Three circuit cards stand upright in a robot's sensor housing, and a wall on each side carries their guides. Design that wall; both sides use the same piece.

Datum: the wall's inner face, its middle, and the housing floor.
- Two plastic guides, each 104 × 12 mm, lie level on the inner face at heights 52 and 162 mm. Each has M3 threads 20 mm either side of the middle.
- Two 8 mm tie rods with M3 ends meet the inner face 59 mm either side, at height 188 mm.
- The floor has M4 threads 50 mm either side, 12 mm outside the inner face.
- A backplane board fills the floor inside, from 5.5 mm away.

The space is 263 mm high. The cards weigh up to 0.2 kg each and see 1.5 m/s², so about 1 N, plus a hand's tug. They give off some heat. Twenty a year.

With so little load, stiffness against a hand's tug matters more than strength, and the tie rods give most of that. One piece of 1.5 mm 5052-H32, laser-cut with a single bend, makes wall and foot together. The alloy takes the 1.5 mm inside radius well.

The foot points outward, 18 mm from the inner face, because the backplane would cover screws on the other side. Its two holes are 4.5 mm and lie clear of the bend, so the screw heads sit flat.

The wall is 132 mm wide and 196 mm high, which leaves 7 mm and 8 mm of sheet beyond the centres of the tie-rod holes. Six 3.4 mm holes take the guides and the rods.

Between the guides I cut a window of 96 × 70 mm with 8 mm corners. It opens the cards' edges to the air and saves 27 g. The part is hidden, so it is tumbled and left bare.

The part in CadQuery (millimetres):

```python
"""Cage side. Its inner face lies on y = 0, and its foot points to -y."""

import cadquery as cq

CLEAR = {3: 3.4, 4: 4.5, 5: 5.5}
SHEET_T = 1.5
CAGE_W = 132
CAGE_H = 196
CAGE_FOOT = 18
CAGE_WINDOW = (96, 70)
CAGE_FOOT_HOLES = [(x, -12) for x in (-50, 50)]
GUIDE_ZS, GUIDE_SCREW_X = (52, 162), (-20, 20)
TIE_ROD_X = (-59, 59)
TIE_ROD_Z = 188

CAGE_WALL_HOLES = [(x, z) for z in GUIDE_ZS for x in GUIDE_SCREW_X] + [(x, TIE_ROD_Z) for x in TIE_ROD_X]
CAGE_WINDOW_Z, CAGE_WINDOW_R = sum(GUIDE_ZS) / 2, 8

sheet = (
    cq.Workplane("YZ")
    .polyline([
        (-CAGE_FOOT, 0),
        (0, 0),
        (0, CAGE_H),
        (-SHEET_T, CAGE_H),
        (-SHEET_T, SHEET_T),
        (-CAGE_FOOT, SHEET_T),
    ])
    .close()
    .extrude(CAGE_W / 2, both=True)
    .edges(">Y and <Z")
    .fillet(2 * SHEET_T)
    .edges(cq.selectors.NearestToPointSelector((0, -SHEET_T, SHEET_T)))
    .fillet(SHEET_T)
)

window = (
    cq.Workplane("XZ")
    .center(0, CAGE_WINDOW_Z)
    .rect(*CAGE_WINDOW)
    .extrude(SHEET_T)
    .edges("|Y")
    .fillet(CAGE_WINDOW_R)
)
wall_holes = cq.Workplane("XZ").pushPoints(CAGE_WALL_HOLES).circle(CLEAR[3] / 2).extrude(SHEET_T)
foot_holes = cq.Workplane("XY").pushPoints(CAGE_FOOT_HOLES).circle(CLEAR[4] / 2).extrude(SHEET_T)

result = sheet.cut(window).cut(wall_holes).cut(foot_holes)
```
